On each arm of a quadcopter a leg is clamped from below, and this cap is the upper half of the clamp. With the arm's top face and the middle of the clamp as datum, the arm is 12 mm wide and flat, and three motor leads run along its middle in a bundle 7.4 mm wide and 3.1 high that must not be pinched; two 2.9 mm tapping screws with 5.5 mm heads go down into the leg 9.2 mm either side of the centreline, and the leg's ears end 0.8 mm below the arm's top. Landing loads of about 400 N go from the leg straight into the arm, so the cap bears the screws' pull and knocks from stones and grass, outdoors; propeller blades pass 26 mm above the arm, and we need 40,000 a year.

The cap has to press on the arm and on nothing else, or the screws would only pull it against the leg. Its end walls and screw bosses land on the arm's top, while the 0.8 mm gap over the leg's ears stays open, so the screws squeeze the arm.

I mould it in PA6, which is tough enough for stones. The shape is a dome about 24 mm long, 21 wide (25 at the foot, over the round screw bosses) and 11 high, well under the blades and with no corner for grass to catch. It is hollow with walls of about 2 mm, which keeps it light and free of sink marks.

A tunnel 8.6 mm wide and 4.2 high runs through both ends and clears the leads all round. Each screw sits in a recess that opens through the flank, with its head on a seat 2 mm above the arm. The recesses narrow downward and the hollow narrows upward, so a plain two-part mould releases it.

CAD program (build123d, mm):

```python
"""Leg cap. A hollow dome over the motor leads, turned about a line just under the seam; its screw bosses and its ends bear on the arm."""

import math
from build123d import *

M3_CLEAR = 3.2
DRAFT = 1
SLOPE = math.tan(math.radians(DRAFT))
LEG_L = 24
LEG_W = 21
LEG_SCREW_Y = 9.2
LEG_BOSS_R = 3.4
CAP_R, CAP_H, CAP_CROWN, CAP_EDGE, CAP_LEAN = 12.2, 10.8, 0.7, 2.2, 0.9  # a dome across the arm: its sides lean in, and its back is crowned
CAP_SEAT, CAP_RECESS, CAP_TUNNEL = 2, 6.1, (8.6, 4.2)
CAP_WALL = 2
CAP_CREASE = (7.2, 0.5)  # a line runs over the cap beside each edge: its place and radius


def outline(points, plane=Plane.XY):
    """A face through corners (u, v) or (u, v, radius)."""
    runs = []
    for k, p in enumerate(points):
        here = Vector(p[0], p[1])
        back, on = ((Vector(q[0], q[1]) - here).normalized() for q in (points[k - 1], points[(k + 1) % len(points)]))
        if len(p) == 2:
            runs.append([here])
            continue
        half = math.radians(back.get_angle(on)) / 2
        run = p[2] / math.tan(half)
        runs.append([here + back * run, here + (back + on).normalized() * (p[2] / math.sin(half) - p[2]), here + on * run])
    edges = []
    for run, following in zip(runs, runs[1:] + runs[:1]):
        if len(run) == 3:
            edges.append(Edge.make_three_point_arc(*run))
        if (following[0] - run[-1]).length > 1e-6:
            edges.append(Edge.make_line(run[-1], following[0]))
    return plane * Face(Wire(edges))


def both_sides(half):
    """The corners of an outline that is symmetric about its v axis."""
    return half + [(-p[0], *p[1:]) for p in reversed(half)]


def drafted(plane, face, depth, angle=DRAFT):
    """A body that rises from a face, drawn in a plane's axes, and narrows as it leaves the mould; a negative depth runs against the normal."""
    body = Solid.extrude_taper(face if face.normal_at().Z > 0 else -face, (0, 0, abs(depth)), angle)
    return plane * (body if body.center().Z * depth > 0 else body.mirror(Plane.XY))


def oblong(u0, u1, v0, v1, *radius):
    return outline([(u0, v0, *radius), (u1, v0, *radius), (u1, v1, *radius), (u0, v1, *radius)])


def disc(u, v, r):
    return Face(Wire.make_circle(r, Plane((u, v, 0))))


X = Vector(1, 0, 0)
Y = Vector(0, 1, 0)
LEG_SCREWS = [(0, side * LEG_SCREW_Y) for side in (-1, 1)]


def cap_room():
    """Under the dome, between the walls round the screws' recesses."""
    middle = Plane((0, 0, CAP_H - CAP_R))
    with BuildPart(mode=Mode.PRIVATE) as room:
        add(drafted(middle, oblong(-CAP_R, CAP_R, CAP_WALL - LEG_W / 2, LEG_W / 2 - CAP_WALL), CAP_R, 3 * DRAFT))
        with Locations(Plane(middle.origin, X, Y)):
            Cylinder(CAP_R - CAP_CROWN / 2 - CAP_WALL, LEG_W, mode=Mode.INTERSECT)
        add([drafted(Plane.XY.offset(CAP_H), disc(x, y, CAP_RECESS / 2 + 1.6), -CAP_R - 1) for x, y in LEG_SCREWS], mode=Mode.SUBTRACT)
    return room.part


def cap_tunnel():
    w, h = CAP_TUNNEL
    return Solid.extrude(outline(both_sides([(w / 2 + (h + 1) * SLOPE, -1), (w / 2, h, 1.5)]), Plane.YZ.offset(-LEG_L)), X * 2 * LEG_L)


(place, r), middle = CAP_CREASE, Plane((0, 0, CAP_H - CAP_R))
half = [(CAP_R - CAP_CROWN, (LEG_W - CAP_LEAN) / 2, CAP_EDGE), (0, (LEG_W + CAP_LEAN) / 2)]
with BuildPart() as cap:
    revolve(outline([(CAP_R + CAP_CROWN / 3, 0, 5 * CAP_R), *half, *[(u, -v, *rest) for u, v, *rest in reversed(half)]], middle), Axis(middle.origin, -Y), 180)
    with Locations(*[Plane(middle.origin + Y * side * place, X, Y) for side in (-1, 1)]):
        Torus(CAP_R - CAP_CROWN / 3, r, mode=Mode.SUBTRACT)
    split(bisect_by=Plane.XY)
    add([drafted(Plane.XY, disc(x, y, LEG_BOSS_R), CAP_SEAT) for x, y in LEG_SCREWS])
    add([cap_room(), cap_tunnel()], mode=Mode.SUBTRACT)
    add([drafted(Plane.XY.offset(CAP_H + 1), disc(x, y, CAP_RECESS / 2 + 0.1), CAP_SEAT - CAP_H - 1) for x, y in LEG_SCREWS], mode=Mode.SUBTRACT)
    with Locations(*LEG_SCREWS):
        Hole(M3_CLEAR / 2)

result = cap.part
```
